Sixteen rods a year are needed to hold the end caps on the four cylinders that lift a 15 m training arm, four rods to a cylinder. Each screws into an M20 hole, tapped 42 mm deep in an aluminium housing, and passes a 565 mm stack of flange, barrel and cap; an 8 mm washer and an 18 mm high M20 nut follow. The bore is 150 mm, but between barrel and cap the oil reaches out to an O-ring 166 mm across. The relief valve opens at 21 MPa, so oil pushes each cap off with 454 kN; the rods work indoors and may be wetted by oil.

Each rod carries a quarter of 454 kN, or 114 kN. On the 245 mm² stress area of an M20 thread that is 464 MPa, above the yield of S355 structural steel, so I use 42CrMo4, quenched and tempered: at this diameter it yields at no less than 750 MPa. Annealed bar could yield under this load. Bright bar already has the right diameter: it is sawn, threaded at both ends and zinc-plated.

The rod is 637 mm long. Of that, 40 mm enters the housing, twice the diameter, because aluminium threads are weaker than the rod's. The remaining 597 mm passes the stack, washer and nut and leaves 6 mm showing, so a fitter can see that the nut is fully engaged. The ends get 2 mm chamfers before the threads are cut. Chamfers of 0.5 mm would be too small to start the threads: they would leave 19 mm, and the root of an M20 thread is about 17 mm across; 2 mm leaves 16 mm. That still leaves 38 mm of full thread in the housing, and 4 mm beyond the nut. The long plain shank also stretches a little under preload, which keeps the joint tight as the pressure changes.

The part in build123d (millimetres):

```python
"""Pitch tie rod."""

import math
from dataclasses import dataclass
from functools import cache
from build123d import *

EFFICIENCY = 0.9
THICK_WASHER = {16: (17, 40, 6), 20: (21, 44, 8)}  # DIN 7349
MODULE = 12
FLANGE_T = 25
CAP_T = 60
BARREL_SEAT = 10
BARREL_STEP = 0.3
PISTON_T = 50


@dataclass(frozen=True)
class RackActuator:
    """The pinion turns about z. Two racks run along x, at y = +-offset."""

    name: str
    teeth: int
    offset: int
    rack_w: int
    rack_h: int
    gaps: int
    mid_angle: float  # of the joint when the racks are central
    half_l: int
    low: int
    high: int
    bore: int
    barrel_d: int
    barrel_l: int
    cap_w: int
    rod: int
    rod_at: int
    square_z: int
    screws: tuple  # places of the screws through one half of the split housing; those through the other half lie at -x
    dowels: tuple

    @property
    def pitch_r(self):
        return MODULE * self.teeth / 2

    @property
    def depth(self):
        return self.rack_w / 2 + 4

    @property
    def rack_l(self):
        return 2 * (self.half_l + FLANGE_T - BARREL_SEAT) + self.barrel_l - PISTON_T

    @property
    def cap_z(self):
        return FLANGE_T - 2 * BARREL_SEAT + self.barrel_l

    @property
    def rod_l(self):
        return self.cap_z + CAP_T + THICK_WASHER[self.rod][2] + 3 * self.rod + 4

    @property
    def seat_d(self):
        return self.barrel_d - 2 * BARREL_STEP

    @property
    def seal_d(self):
        return (self.bore + self.barrel_d) // 2

    def torque(self, mpa):
        return round(2 * math.pi * self.bore**2 / 4 * mpa * self.pitch_r * EFFICIENCY / 1000, -2)


PITCH_RACKS = RackActuator("Pitch", teeth=28, offset=186, rack_w=132, rack_h=60, gaps=16, mid_angle=90 - 1.5 * 360 / 28, half_l=260, low=-410, high=310,
                           bore=150, barrel_d=175, barrel_l=500, cap_w=240, rod=20, rod_at=92, square_z=155,
                           screws=((130, 272), (150, -300), (235, 0)), dowels=((0, 272), (0, -290)))


def chamfered(profile):
    """A turned profile of (r, z), in which (r, z, c) is a corner broken by c."""
    points = []
    for before, (r, z, *c), after in zip(profile[-1:] + profile[:-1], profile, profile[1:] + profile[:1]):
        for other in (before, after) if c else ():
            share = c[0] / math.hypot(other[0] - r, other[1] - z)
            points.append((r + (other[0] - r) * share, z + (other[1] - z) * share))
        points += [] if c else [(r, z)]
    return points


def half_section(profile):
    """The sketch that is revolved about z."""
    return Face(Wire.make_polygon([(r, 0, z) for r, z in chamfered(profile)]))


def annulus(inner_d, outer_d, z0, z1, c=0):
    edge = (c,) if c else ()
    inner = edge if inner_d else ()
    return [(inner_d / 2, z0, *inner), (outer_d / 2, z0, *edge), (outer_d / 2, z1, *edge), (inner_d / 2, z1, *inner)]


def turned(profile):
    with BuildPart() as body:
        revolve(half_section(profile), Axis.Z)
    return body.part


def rod(d, length):
    return turned(annulus(0, d, 0, length, 2))  # the chamfers reach below the thread's root, to start it


@cache
def make_pitch_tie_rod():
    return rod(PITCH_RACKS.rod, PITCH_RACKS.rod_l)


result = make_pitch_tie_rod()
```
